- Needed: 1,500 a year, for the forearm of a robot.
- The part carries the tool-roll drive from a gear at the elbow to a gear at the wrist, through a rotating tube.
- Datum: the rear end; sizes run forward.
- Ball bearings 10 x 19 x 5 sit at 0 to 5 and at 560 to 565.
- Rear gear: 59 teeth, module 1.25, at 7 to 19. Front gear: 32 teeth, at 546 to 558. Both have an 11 bore with a keyway for a 4 mm key and are bonded on.
- The tube around it has a bore of 15 and runs from 21 to 545. At its front end it carries a lip seal for a 12 mm shaft.
- Both gears go on after the shaft has been pushed through the tube.
- Torque up to 7 Nm, speed up to 1,730 rpm. The shaft must not touch the tube.

A long thin shaft can rub, whirl or wind up, so I check the 12 mm that the seal asks for.

- Bow: at 7 Nm the tooth forces are about 200 N and 370 N, each 10.5 from a bearing. Together they bend the middle by about 0.55. The gap is 1.5 a side.
- Whirl: a 12 mm steel bar on 560 mm has its first critical speed near 4,600 rpm, far above 1,730.
- Twist: 7,000 × 539 / (80,000 × 2,036) = 0.023 rad, or 1.3°.

Bright 42CrMo4 bar is already 12 across, so only the ends are turned and most of the long middle stays as drawn. The exception is the seal's track: drawn bar has fine marks along its length, which would leak under the lip. From 540 to 546 it is therefore plunge-ground to Ra 0.2 to 0.8, staying within 12 h11. The gear seats are 10.97, which leaves 0.03 for the retaining compound and lets either end pass the seal. The bearing seats are 10. The steps between them locate the bearings.

Last, a keyseat 4 wide, 10 long and 2.5 deep is milled under each gear.

The part in build123d (millimetres):

```python
"""Inner shaft, along z with its front end up. The rear end, the brief's datum, is at z = 135."""

import math
from collections import namedtuple
from build123d import *

FOREARM_LENGTH = 795
LEAD_IN = 0.5
BOND = 0.03
CENTRE = [(0, 0)]
FACE = 12
KEY = 4
KEY_SUNK = 2.5
SHORT_KEY = 10
GEAR_WALL = 140
REAR_GEARS = 142
BULKHEAD = -86
CARRIER_THICK = 14
GEAR_6_X = -114


def sign(way):
    return -1 if way[0] == "-" else 1


def point(way, level, spot=(0, 0)):
    u, v = spot
    return Vector({"X": (level, u, v), "Y": (u, level, v), "Z": (u, v, level)}[way[-1]])


def seat(way, level, spot=(0, 0), turn=0):
    """A place whose z points the given way."""
    return Plane(point(way, level, spot), point(way, 0, (1, 0)), point(way, sign(way))).location * Rot(0, 0, turn)


def seats(link, way, level, spots):
    return [link * seat(way, level, spot) for spot in spots]


def outline(corners):
    """A face inside corners (u, v) or (u, v, radius)."""
    spots, edges, ends = [Vector(*c[:2]) for c in corners], [], []
    for k, (corner, p) in enumerate(zip(corners, spots)):
        a, b = (spots[k - 1] - p).normalized(), (spots[(k + 1) % len(spots)] - p).normalized()
        r, half = corner[2] if len(corner) > 2 else 0, math.acos(max(-1, a.dot(b))) / 2
        ends.append((p + a * (r / math.tan(half)), p + b * (r / math.tan(half))))
        if r:
            edges.append(Edge.make_three_point_arc(ends[-1][0], p + (a + b).normalized() * (r / math.sin(half) - r), ends[-1][1]))
    edges += [Edge.make_line(ends[k - 1][1], end[0]) for k, end in enumerate(ends) if (ends[k - 1][1] - end[0]).length > 1e-6]
    face = Face(Wire.combine(edges)[0])
    return face if face.normal_at().Z > 0 else -face


def oblong(u0, u1, v0, v1, r=0):
    return [(u0, v0, r), (u1, v0, r), (u1, v1, r), (u0, v1, r)]


def centred(w, h, r=0, at=(0, 0)):
    return oblong(at[0] - w / 2, at[0] + w / 2, at[1] - h / 2, at[1] + h / 2, r)


def inset(corners, by):
    """Anticlockwise corners, moved inward."""
    spots, moved = [Vector(*c[:2]) for c in corners], []
    for k, (corner, p) in enumerate(zip(corners, spots)):
        a, b = (Vector(0, 0, 1).cross(d).normalized() for d in (p - spots[k - 1], spots[(k + 1) % len(spots)] - p))
        q = p + (a + b) * (by / (1 + a.dot(b)))
        moved.append((q.X, q.Y, max(corner[2] - by, 2) if len(corner) > 2 and corner[2] else 0))
    return moved


def spun(corners, axis="Z", spot=(0, 0), mode=Mode.ADD):
    """A revolve of corners (radius, level)."""
    revolve(seat("+" + axis, 0, spot) * (Plane.XZ * outline(corners)), Axis(point(axis, 0, spot), point(axis, 1)), mode=mode)


Turned = namedtuple("Turned", "outside inside edge", defaults=((), 0.4))


def contour(steps, edge, outward):
    """The corners (radius, z) of one side of a turned piece, with its standing edges chamfered."""
    corners = []
    for k, step in enumerate(steps):
        r0, r1, z0, z1 = step[0] / 2, step[-1 if len(step) > 3 else 0] / 2, step[1], step[2]
        before = outward * (r0 - steps[k - 1][-1 if len(steps[k - 1]) > 3 else 0] / 2) if k else 9
        after = outward * (r1 - steps[k + 1][0] / 2) if k + 1 < len(steps) else 9
        corners += [(r0 - outward * edge, z0), (r0, z0 + edge)] if r0 and before > 1.5 * edge else [(r0, z0)]
        corners += [(r1, z1 - edge), (r1 - outward * edge, z1)] if r1 and after > 1.5 * edge else [(r1, z1)]
    return [c for k, c in enumerate(corners) if not k or c != corners[k - 1]]


def turned(shape):
    inside = shape.inside or [(0, shape.outside[0][1], shape.outside[-1][2])]
    corners = contour(shape.outside, shape.edge, 1) + contour(inside, shape.edge, -1)[::-1]
    spun(corners)


Cut = namedtuple("Cut", "name kind way level size depth spots core pitch through lead_in", defaults=(CENTRE, 0, 0, False, False))


def milled(name, way, level, size, depth, spots=CENTRE, core=0):
    return Cut(name, "mill", way, level, size, depth, spots, core)


def pilot_hole(cut):
    """Diameter and depth of the drilling under a thread or a reamed hole."""
    d, beyond = (round(cut.size - cut.pitch, 2), 2 * cut.pitch) if cut.kind == "tap" else (round(cut.size - 0.2, 1), 1)
    return d, cut.depth + (0 if cut.through else beyond)


def cutter(cut):
    """What one spot of a cut takes away, under z = 0."""
    if isinstance(cut.size, tuple):
        face = outline(centred(*cut.size))
        if cut.kind == "groove":
            face = Face(outline(inset(centred(*cut.size), -cut.core / 2)).outer_wire(), [outline(inset(centred(*cut.size), cut.core / 2)).outer_wire()])
        return Solid.extrude(face, (0, 0, -cut.depth))
    r, z = cut.size / 2, -cut.depth
    side = [(r, 0)] if cut.kind == "cone" else [(r + LEAD_IN, 0), (r, -LEAD_IN), (r, z)] if cut.lead_in else [(r, 0), (r, z)]
    if cut.kind in ("tap", "ream") and not cut.through:
        d, depth = pilot_hole(cut)
        side, z = side + [(d / 2, z), (d / 2, -depth)], -depth
    corners = [(0, r), (r, r), (r, z), (0, z - 0.6 * r)] if cut.kind == "dot" else [(0, 0), *side, (0, z)]
    return Solid.revolve(Plane.XZ * outline(corners), 360, Axis.Z)


def machine(cuts):
    for cut in cuts:
        with Locations(seats(Location(), cut.way, cut.level, cut.spots)):
            add(cutter(cut), mode=Mode.SUBTRACT)


def keyseat(d, middle, length=SHORT_KEY):
    return milled("Keyseat", "+X", d / 2 + 0.5, (KEY, length, KEY / 2), KEY_SUNK + 0.5, [(0, middle)])


GEAR_6 = FOREARM_LENGTH + GEAR_6_X
CARRIER_BACK = BULKHEAD - CARRIER_THICK
INNER_SHAFT = Turned([(10, GEAR_WALL - 5, GEAR_WALL), (11 - BOND, GEAR_WALL, REAR_GEARS + FACE), (12, REAR_GEARS + FACE, GEAR_6),
                      (11 - BOND, GEAR_6, FOREARM_LENGTH + CARRIER_BACK), (10, FOREARM_LENGTH + CARRIER_BACK, FOREARM_LENGTH + CARRIER_BACK + 5)], edge=0.2)
INNER_SHAFT_CUTS = [keyseat(11, x + FACE / 2) for x in (REAR_GEARS, GEAR_6)]

with BuildPart() as shaft:
    turned(INNER_SHAFT)
    machine(INNER_SHAFT_CUTS)

result = shaft.part
```
